This part closes the front of a drone's battery cage and keeps the cage from leaning sideways. The cage is 240 mm wide over its side sheets and 225 mm high from its floor. Three uprights, 10 mm wide, stand at the middle and 113.8 mm to each side, with M4 threads at 19, 116 and 214 mm above the floor. An accessory may be hung on the front by six M4 screws: four at 186 mm height, 11 and 41 mm each side of the middle, and two at 172 mm, 30 mm each side. Sideways swings of the batteries put about 100 N along the top edge. The batteries want air, weight matters, and spray reaches everything. One goes on each aircraft, 120 a year.

The load stays in the panel's own plane, so thin sheet with diagonals carries it. I choose 1.2 mm 5052-H32, which resists corrosion, laser cut to 240 × 225 mm and anodised.

Below the middle row of screws, each half has four triangular openings that leave a cross of 12 mm webs. If a single web took the whole 100 N, its pull would be about 123 N, or 9 MPa on 14.4 mm². A larger triangle is cut from each half between 110 and 175 mm. The openings save weight and let air through to the batteries. Their corners are rounded to 4 mm, so cracks have no sharp start.

The band above 175 mm stays whole, because it carries the top screws and most of the accessory's holes. All holes are 4.5 mm, so the panel can settle on the uprights before it is tightened.

The part in OpenSCAD (millimetres):

```openscad
// Front panel.

$fn = 96;

CLEAR_M4 = 4.5;  // clearance hole, ISO 273 medium
PANEL_T = 1.2;
CAGE_W = 240;
CAGE_H = 225;
POST_W = 10;
POST_X = CAGE_W / 2 - PANEL_T - POST_W / 2;
END_ROWS = [19, 116, 214];
SPARE_HOLES = [for (x = [-41, -11, 11, 41]) [x, 186], [-30, 172], [30, 172]];

// A convex polygon with its corners rounded to radius r.
module outline(corners, r) {
    offset(r = r) offset(delta = -r) polygon(corners);
}

module holes_2d(points, d) {
    for (p = points) translate(p) circle(d = d);
}

// The four triangles that leave a cross in a panel.
module cross_braced(u0, u1, v0, v1, web = 12) {
    u = (u0 + u1) / 2;
    v = (v0 + v1) / 2;
    w = (u1 - u0) / 2;
    h = (v1 - v0) / 2;
    du = web / 2 * norm([w, h]) / h;
    dv = web / 2 * norm([w, h]) / w;
    for (s = [1, -1]) {
        outline([[u + s * du, v], [u + s * w, v + h - dv], [u + s * w, v - h + dv]], 4);
        outline([[u, v + s * dv], [u + w - du, v + s * h], [u - w + du, v + s * h]], 4);
    }
}

module both_sides() {
    children();
    mirror([1, 0]) children();
}

module front_panel() {
    linear_extrude(PANEL_T)
        difference() {
            translate([0, CAGE_H / 2])
                offset(r = 3) square([CAGE_W - 6, CAGE_H - 6], center = true);
            both_sides() {
                cross_braced(9, POST_X - 10, 30, 98);
                outline([[9, 110], [POST_X - 10, 110], [9, 175]], 4);
            }
            holes_2d([for (x = [-POST_X, 0, POST_X], v = END_ROWS) [x, v]], CLEAR_M4);
            holes_2d(SPARE_HOLES, CLEAR_M4);
        }
}

front_panel();
```
